Design the line that carries hot refrigerant at up to 24 bar from a compressor, which shakes at 47.5 Hz and can shift 1 mm sideways on its rubber mounts, up to a fixed condenser without loading the condenser's brazed joint. The datum is the lower end of the compressor's 7.94 mm vertical discharge pipe: the condenser's elbow, also 7.94 mm, ends 57 mm to the right and 520 mm up, pointing down; a clip on a fixed stay can hold the line below that elbow at 200 mm up; the base is 168 mm below and the cover's side 69 mm to the right. Both joints need 10 mm of lap, a service valve on a 24 mm saddle with a 4 mm port must face the front, and a 65 g rubber mass, 52 mm in diameter and 24 mm long, goes on the lowest run; output is 2,000 units a year.

A direct pipe would pass the compressor's movement to the condenser. This one first drops into a low U and then climbs to the elbow, so that the long leg can flex below its clip.

The foot of the U lies 305 mm below the clip. As a cantilever of 190 mm⁴, that leg needs about 3 × 115,000 × 190 / 305³ = 2.3 N to move 1 mm, if its foot is free to turn.

The tube is soft copper, 9.53 mm outside with a 0.7 mm wall. Its 8.12 mm bore slips over both 7.94 mm ends, so each end is its own socket. At 24 bar the wall sees 2.4 × 8.1 / 1.4 = 14 MPa.

Two bends of 16 mm radius leave 57 − 32 = 25 mm of straight tube at the bottom, just enough for the 24 mm rubber mass, which hangs 37 mm clear of the base. The valve's hole is drilled in the front of the short leg, where the saddle has straight tube above and below.

The part in FreeCAD (millimetres):

```python
"""Hot gas pipe. The origin is the middle of the short leg's open upper end, 10 mm above the lower end of the discharge pipe; x points right, y to the rear, z up."""

import math

import FreeCAD as App
import Part
from FreeCAD import Vector

HEAVY = 1.52
GRILLE_Z = 595
RAIL_DEPTH = 180
TUBE_PITCH = 25
TUBE_ROW = 21.65
TUBES = 12
FIN_PITCH = 2
FINS = 88
PACK_L = FINS * FIN_PITCH
COIL_HALF = PACK_L + 0.5
TUBE_END = COIL_HALF + 13.5
CUP_L = 7
CONDENSER = dict(at=Vector(0, -RAIL_DEPTH, GRILLE_Z), first=43)
EVAPORATOR = dict(at=Vector(-10, -HEAVY, 590), first=37)
GAS_TUBE = (9.525, 0.7, 16)
LAP = 10
DUCT_PIPE_X = 202
HOT_PIPE_X = 217
HOT_RISER_X = 160
LOOP_Z = 85
RISER_Z = 200
VALVE_Z, BRANCH_HOLE = 140, 4


def tube_at(coil, row, k):
    """y and z of a tube in its coil. Row 0 is the rear one, tube 0 the lowest."""
    return -coil["first"] - row * TUBE_ROW, (k - (TUBES - 1) / 2 + (-1) ** row / 4) * TUBE_PITCH


def tube_end(coil, row, k):
    return coil["at"] + Vector(TUBE_END, *tube_at(coil, row, k))


def bent_path(corners, radius):
    """Wire through the corners, with an arc at each right-angled bend."""
    edges = []
    start = corners[0]
    for before, corner, after in zip(corners, corners[1:], corners[2:]):
        back = (before - corner).normalize() * radius
        ahead = (after - corner).normalize() * radius
        middle = corner + (back + ahead) * (1 - math.sqrt(0.5))
        edges.append(Part.LineSegment(start, corner + back).toShape())
        edges.append(Part.Arc(corner + back, middle, corner + ahead).toShape())
        start = corner + ahead
    edges.append(Part.LineSegment(start, corners[-1]).toShape())
    return Part.Wire(edges)


HOT_IN = tube_end(CONDENSER, 0, TUBES - 1)
GAS_OUT = tube_end(EVAPORATOR, 1, 0)
ELBOW_SHORT = DUCT_PIPE_X - GAS_OUT.x + CUP_L
HOT_ROUTE = [(HOT_RISER_X, HOT_IN.y, RISER_Z), (HOT_RISER_X, HOT_IN.y, LOOP_Z), (HOT_PIPE_X, HOT_IN.y, LOOP_Z), (HOT_PIPE_X, HOT_IN.y, HOT_IN.z - ELBOW_SHORT + LAP)]
HIGH_VALVE = Vector(HOT_RISER_X, HOT_IN.y, VALVE_Z)
route = HOT_ROUTE
tube = GAS_TUBE
port = HIGH_VALVE
out = Vector(0, -1, 0)
hole = BRANCH_HOLE

d, wall, radius = tube
corners = [Vector(*p) - Vector(*route[0]) for p in route]
path = bent_path(corners, radius)
outer, inner = [
    path.makePipeShell([Part.Wire(Part.Circle(corners[0], corners[1], r).toShape())], True, False)
    for r in (d / 2, d / 2 - wall)
]
pipe = outer.cut(inner)
pipe = pipe.cut(Part.makeCylinder(hole / 2, d, port - Vector(*route[0]), out))

result = pipe
Part.show(result)
```
